A drone's barometer and inertial sensor sit side by side on its main board, where rotor draughts and stray light upset them. They need a cover that still lets air pressure through. Datum in mm: midway between two board holes, on the board's top face.

- The sensors lie within 12 x 8, the long side toward the holes.
- The board is 1 thick, with 1.5 holes at 8.6 either side of the datum.
- A pad of dry open-cell foam, 12.6 x 8.6 x 1.5, lies over the sensors. The cap must hold it without adhesive, which would clog it.
- A screw head hangs 3.8 above the board over the middle.
- Screw heads on the board begin 11.4 to either side.
- Handling is the only load. The number needed is 60,000 a year.

The screw head overhead sets the height: 3.3 mm leaves 0.5 mm of air. The cap is a small ABS box, moulded, with 1.1 mm walls and top.

Its cavity measures 12.2 x 8.2 mm at the top, 0.4 less than the foam each way. The walls therefore grip the pad dry, and its pores stay open. A 1.2 mm vent in the top, off centre, passes air pressure to the foam, which breaks up draughts and light on the way to the sensors.

Two lugs 1 mm thick reach out to the board's holes and end 9.9 mm from the middle, clear of the screw heads. Under each is a tapered peg, 1.15 mm at its tip, which drops easily into the 1.5 mm hole and stands 0.6 mm out below. The pegs locate the cap and glue keeps it there.

CAD program (CadQuery, mm):

```python
"""Sensor cap. Keeps draughts and light off the barometer and the inertial sensor."""

import math
import cadquery as cq

BOARD_T = 1.0
SENSOR_CAP = (14.4, 10.4, 3.3)
SENSOR_PEGS = 8.6
SENSOR_WALL = 1.1
LAMP_PIN_D = 1.5


def tan(degrees):
    return math.tan(math.radians(degrees))


def rib(long, wide, high, draft=0.6):
    """A pad or cored slot standing on z = 0 with these sizes at its free end, wider toward its root."""
    grow = 2 * high * tan(draft)
    return cq.Workplane("XY").rect(long + grow, wide + grow).extrude(high, taper=draft)


x, y, high = SENSOR_CAP
peg_long = BOARD_T + 0.6
peg_root_d = LAMP_PIN_D - 0.35 + 2 * peg_long * tan(2)

pegs = (
    cq.Workplane("XY")
    .pushPoints([(SENSOR_PEGS, 0), (-SENSOR_PEGS, 0)])
    .circle(peg_root_d / 2)
    .extrude(-peg_long, taper=2)
)

result = (
    rib(x, y, high)
    .union(cq.Workplane("XY").slot2D(2 * SENSOR_PEGS + 2.6, 2.6).extrude(1))
    .cut(rib(x - 2 * SENSOR_WALL, y - 2 * SENSOR_WALL, high - SENSOR_WALL))
    .union(pegs)
    .faces(">Z")
    .workplane(origin=(x / 2 - 3, 0, high))
    .hole(1.2, depth=2)
)
```
